This part links an air cylinder to a tool magazine's carriage and meets the stops at both ends of its 200 mm stroke. With x along the stroke, y rearward from the carriage's wall and z up from the rod's axis, the wall offers four M6 screws (x ±8, z 7 and 42) and two 6 mm dowels (x 0, z -7 and 29); the rod's joint, centred at x -4, y 34, has a 15 mm neck between 24 mm flanges 10.2 mm apart, and the stops, at y 42, z 33, face each other at x 10 and -200 while the carriage is back. The cylinder gives 563 N, an uncushioned arrival an estimated 5 kN; there is room from z -39 to 57 and up to y 58, in coolant mist, and 300 are needed a year.

The two jobs get an arm each on one foot: a fork for the rod and, 11 mm above it, an ear for the stops. A blow then goes from the stop through the ear to the carriage, not through the rod.

The stops stand 210 mm apart and the stroke is 200 mm, so the ear is 10 mm thick. The blow decides its shape. The foot is 30 mm deep behind it, which cuts the lever from 42 to 12 mm. With a height of 24 mm, 5 kN gives 5000 x 12 / (24 x 10² / 6) = 150 MPa at the root, about half of what C45 bears before it yields. Radii of 2 mm ease the corners.

The fork is also 10 mm thick and floats between the joint's flanges. Its 16 mm slot leaves 0.5 mm round the neck, so the rod isn't pushed sideways.

Two dowels take the blow in shear, and the screws clamp the foot and keep it from tipping. The lug is milled from C45 and blackened.

The model, in OpenSCAD:

```openscad
// Drive lug. A fork for the rod joint and an ear that meets both stops; origin on the fork's left face, on the rod's axis.

$fn = 96;
eps = 0.01;

RAIL_Y = 118;
BLOCK_H = 30;
CYLINDER_Y = 122;
STOP_BACK = 8;
LUG_BLADE = 10;
LUG_FOOT = 18;
LUG_ROOT_R = 2;
// from the fork's left face
LUG_FOOT_XS = [-5, 23];
LUG_EAR_XS = [9, 19];
// from the rod's axis
LUG_FORK_W = 30;
LUG_EAR_UPS = [26, 50];
LUG_EAR_ROOT = STOP_BACK - 12;
LUG_TIP = STOP_BACK + 8;
LUG_TIP_CHAMFER = 1.5;
LUG_SCREW_SPAN = 16;
LUG_SCREW_UPS = [7, 42];
LUG_DOWEL_UPS = [-7, 29];  // the dowels take the blow of the stops
JOINT_NECK = 15;
CARRIAGE_Y = RAIL_Y - BLOCK_H;
DOWEL_L = 16;
PITCH = 1;  // M6
CORE = 5;
REAM_STOCK = 0.2;
REAM_SPARE = 0.6;

LUG_MIDDLE = (LUG_FOOT_XS[0] + LUG_FOOT_XS[1]) / 2;
foot = CARRIAGE_Y - CYLINDER_Y;
width = LUG_FOOT_XS[1] - LUG_FOOT_XS[0];
LUG_STEP_Y = foot + LUG_FOOT;

// fork and ear: faces, root, edges
LUG_ARMS = [
    [[0, LUG_BLADE], LUG_STEP_Y, [-LUG_FORK_W / 2, LUG_FORK_W / 2]],
    [LUG_EAR_XS, LUG_EAR_ROOT, LUG_EAR_UPS]
];

function pair(span) = [-span / 2, span / 2];

// A rectangle between its edges, with round corners if r is given.
module patch(us, vs, r = 0) {
    translate([us[0] + r, vs[0] + r])
        offset(r = r)
            square([us[1] - us[0] - 2 * r, vs[1] - vs[0] - 2 * r]);
}

// A slot from its inner centre out past the tip.
module slot(start, up, h) {
    hull()
        for (y = [start, 2 * LUG_TIP - start])
            translate([y, up]) circle(d = h);
}

// A hole into the foot, along +y.
module drilled(d, depth) {
    rotate([-90, 0, 0])
        translate([0, 0, -eps])
            cylinder(d = d, h = depth + eps);
}

// A blind thread; the tap drill goes three pitches deeper.
module tapped(d, depth) {
    drilled(d, depth);
    drilled(CORE, depth + 3 * PITCH);
}

// A blind fit; the drill goes a little deeper.
module reamed(d, depth) {
    drilled(d, depth);
    drilled(d - REAM_STOCK, depth + REAM_SPARE);
}

// Foot, fork and ear, seen along the rod.
module lug_outline() {
    gap = LUG_EAR_UPS[0] - LUG_FORK_W / 2;
    neck = JOINT_NECK + 1;
    difference() {
        patch([foot, LUG_TIP], [-LUG_FORK_W / 2, LUG_EAR_UPS[1]]);
        slot(0, 0, neck);
        slot(LUG_STEP_Y, LUG_EAR_UPS[0] - gap / 2, gap);
        // chamfers on the tips
        for (up = concat(pair(LUG_FORK_W), pair(neck), LUG_EAR_UPS))
            translate([LUG_TIP, up]) circle(r = LUG_TIP_CHAMFER, $fn = 4);
    }
}

difference() {
    translate([LUG_FOOT_XS[0], 0, 0])
        rotate([90, 0, 90])
            linear_extrude(width) lug_outline();

    for (arm = LUG_ARMS) {
        left = arm[0][0];
        right = arm[0][1];
        root = arm[1];
        low = arm[2][0];
        high = arm[2][1];
        translate([0, 0, low - eps])
            linear_extrude(high - low + 2 * eps)
                for (xs = [[left - width, left], [right, right + width]])
                    patch(xs, [root, 2 * LUG_TIP], LUG_ROOT_R);
    }

    for (up = LUG_SCREW_UPS, x = pair(LUG_SCREW_SPAN))
        translate([LUG_MIDDLE + x, foot, up]) tapped(6, 11);

    for (up = LUG_DOWEL_UPS)
        translate([LUG_MIDDLE, foot, up]) reamed(6, DOWEL_L / 2 + 0.5);
}
```
